The engine of our survey aircraft hangs on three rubber buffers. Design the plate between them and a plywood firewall, so the whole power unit can be bolted on and off from the far side of the wood.

All positions are x, z from the crank's axis, looking along it, in mm.
- Buffers, 20 across, each on an M6 screw: (0, 38), (-52, -48), (52, -48). The screws' heads sink into holes in the wood.
- Two M5 stop screws: (±44, 38). They hold to the plate alone, and their heads sink into holes in the wood too.
- M5 bolts through the wood: (±44, 20), (±22, -62). Nobody can hold a nut on the engine's side.
- Grommets 18 across stand in the wood at (-70, 0), (-77, -30) and (76, -50); stay clear of them.

The launch pulls the 1.8 kg unit off the wall with 140 N. Expect heat, oil and petrol. 60 a year.

One flat plate does it, cut by laser from 3 mm 6061-T6 and anodised against oil and petrol.

At worst the top buffer takes the whole 140 N of the launch. It sits between bolts 88 mm apart: 140 x 88/4 = 3,080 N·mm. The strip there is 32 mm deep less a 6.6 mm hole, so the stress is about 81 MPa, and 3 mm is enough.

For the bolts I drill four 6.4 mm holes and press in clinch nuts, which need no spanner on the engine's side. The stop screws get 5.5 mm holes.

The outline is as wide as the buffers need, 64 mm each side at the bottom. Higher up it narrows to 53 mm, because at full width it would run under the grommet at (-70, 0). The middle is opened by 70 x 60 mm with 16 mm corners to save weight, well away from every hole.

The part in build123d (millimetres):

```python
"""Firewall plate."""

from functools import cache
from build123d import *

CUT = Mode.SUBTRACT
FIREWALL_PLATE_T = 3
MOUNTS, FIREWALL_BOLTS = [(0, 38), (-52, -48), (52, -48)], [(-44, 20), (44, 20), (-22, -62), (22, -62)]  # x, z
SNUBBERS = [(-44, 38), (44, 38)]
CLEAR = {2: 2.4, 3: 3.4, 4: 4.5, 5: 5.5, 6: 6.6}  # clearance holes


def symmetric(points):
    """A whole outline from the corners of its +x half."""
    return [*points, *[(-x, y) for x, y in reversed(points)]]


CLINCH_D = 6.4


@cache
def make_firewall_plate():
    with BuildPart() as plate:
        with BuildSketch() as plan:
            Polygon(*symmetric([(30, -70), (64, -57), (64, -36), (53, -14), (53, 48)]), align=None)
            fillet(plan.vertices(), 6)
            with Locations((0, -14)):
                RectangleRounded(70, 60, 16, mode=CUT)
            for points, d in ((MOUNTS, CLEAR[6]), (SNUBBERS, CLEAR[5]), (FIREWALL_BOLTS, CLINCH_D)):
                with Locations(*points):
                    Circle(d / 2, mode=CUT)
        extrude(amount=FIREWALL_PLATE_T)
    return plate.part


result = make_firewall_plate()
```
